A workbench top is made of equal boards laid side by side. Design that board. The frame is 1080 mm wide and 800 mm deep, and the boards run front to back. Where one board is left out, a machine plate 266 mm wide has to fit.

Measured from the board's middle, two rails 45 mm wide cross under it at ±377.5 mm. Their upper slots hold M8 nuts 67.5 mm to each side of the board's centreline. The boards must be tightened from above, with nothing standing out of the surface.

The same board also serves as a side extension. There it lies on two brackets 490 mm apart, with M8 screws coming up from below 67.5 and 247.5 mm from its inner edge.

Users clamp fixtures anywhere with M8 nuts for 10 mm slots. Allow 500 N in the middle. We need 4000 a year.

Four boards of 270 mm make up 1080 mm, and a missing one leaves 2 mm on each side of the 266 mm plate. On a 45 mm grid that is six cells. An aluminium extrusion gives a slot in every cell, above and below, so the whole surface can be clamped on without machining.

The screws into the rails lie with their heads in the lower slots. Four 8 mm holes, at ±377.5 mm along the board and ±67.5 mm across, let the key down from the upper slots, and the surface stays flat. As a side extension the board needs no extra work: its lower slots fall at 67.5 and 247.5 mm from the edge and take sliding nuts.

Stiffness does not decide the section. Over a 755 mm span 500 N bends the 45 mm deep board by about 0.05 mm. Round voids between the cells save weight. The ends are plain saw cuts at 800 mm.

The part in build123d (millimetres):

```python
"""Plank."""

import functools
from dataclasses import dataclass
from build123d import *

PITCH = {2: 0.4, 3: 0.5, 4: 0.7, 5: 0.8, 6: 1, 8: 1.25, 10: 1.5, 12: 1.75}
GRID, SLOT_W, SLOT_LIP, SLOT_ROOM, SLOT_DEPTH, CORE_D, PROFILE_R = 45, 10.1, 6, 20, 12.5, 10.2, 3
CORNER_VOID, PLANK_VOID = 7.5, 24
PLANK_CELLS = 6
FRAME_Y = 800
ACCESS_D = 8
PLANK_SCREW_X = (-1.5 * GRID, 1.5 * GRID)  # from the plank's middle
DOWN = (Align.CENTER, Align.CENTER, Align.MAX)


def facing_up(r, angles, z):
    return [Rot(0, 0, angle) * Pos(r, 0, z) for angle in angles]


def facing_out(r, angles, z):
    return [place * Rot(0, 90, 0) for place in facing_up(r, angles, z)]


@dataclass
class Holes:
    """Like holes. Each place is a mouth, with its z out of the metal."""
    places: list
    d: float
    depth: float
    thread: float = 0  # tapped length
    pitch: float = 0  # if not coarse
    sink: float = 0  # diameter of the countersink
    counter: tuple = ()  # diameter and depth of the counterbore
    reamed: bool = False

    @property
    def drill(self):
        return round(self.d - (self.pitch or PITCH[self.d]) - 0.001, 1) if self.thread else self.d


def bore(*patterns):
    """Cuts the holes from the part that is being built."""
    above = 0.1
    for holes in patterns:
        with Locations(*[mouth * Pos(0, 0, above) for mouth in holes.places]):
            if holes.thread < holes.depth:
                Cylinder(holes.drill / 2, holes.depth + above, align=DOWN, mode=Mode.SUBTRACT)
            if holes.thread:
                Cylinder(holes.d / 2, holes.thread + above, align=DOWN, mode=Mode.SUBTRACT)
            if holes.sink:
                Cone(holes.d / 4, holes.sink / 2 + above, holes.sink / 2 + above - holes.d / 4, align=DOWN, mode=Mode.SUBTRACT)
            if holes.counter:
                Cylinder(holes.counter[0] / 2, holes.counter[1] + above, align=DOWN, mode=Mode.SUBTRACT)


@functools.cache
def profile_section(cells):
    """A row of 45 mm cells along x, each with a core and two slots, and a slot at each end of the row."""
    half = [(1, SLOT_W / 2), (-SLOT_LIP, SLOT_W / 2), (-SLOT_LIP, SLOT_ROOM / 2), (-SLOT_LIP - 3, SLOT_ROOM / 2), (-SLOT_DEPTH, SLOT_ROOM / 2 - 3.5)]
    middles = [(i - (cells - 1) / 2) * GRID for i in range(cells)]
    mouths = [Pos(x, 0) * p for x in middles for p in facing_up(GRID / 2, (90, 270), 0)] + facing_up(cells * GRID / 2, (0, 180), 0)
    with BuildSketch() as section:
        RectangleRounded(cells * GRID, GRID, PROFILE_R)
        with Locations(*mouths):
            Polygon(*half, *[(x, -y) for x, y in half[::-1]], align=None, mode=Mode.SUBTRACT)
        with GridLocations(GRID, 0, cells, 1):
            Circle(CORE_D / 2, mode=Mode.SUBTRACT)
        if cells > 1:
            with GridLocations(GRID, 0, cells - 1, 1):
                Circle(PLANK_VOID / 2, mode=Mode.SUBTRACT)
        else:
            with GridLocations(GRID - CORNER_VOID - 5, GRID - CORNER_VOID - 5, 2, 2):
                RectangleRounded(CORNER_VOID, CORNER_VOID, 1.5, mode=Mode.SUBTRACT)
    return section.sketch


def profile(cells, length, patterns=()):
    """A length of profile along z, about its middle."""
    with BuildPart() as bar:
        extrude(Pos(0, 0, -length / 2) * profile_section(cells), amount=length)
        bore(*patterns)
    return bar.part


def access_holes(angles, heights):
    """The key reaches the heads of the screws in the lower slots through these."""
    return Holes([p for z in heights for p in facing_out(GRID / 2 - SLOT_DEPTH, angles, z)], ACCESS_D, GRID - 2 * SLOT_DEPTH)


def plank_holes(length):
    """Over each rail that the plank lies on, the key reaches its screws from above."""
    ends = (-1, 1) if length == FRAME_Y else (1,)
    holes = access_holes((90,), [end * (length - GRID) / 2 for end in ends])
    return [Holes([Pos(x, 0, 0) * p for p in holes.places for x in PLANK_SCREW_X], holes.d, holes.depth)]


length = FRAME_Y

result = profile(PLANK_CELLS, length, plank_holes(length))
```
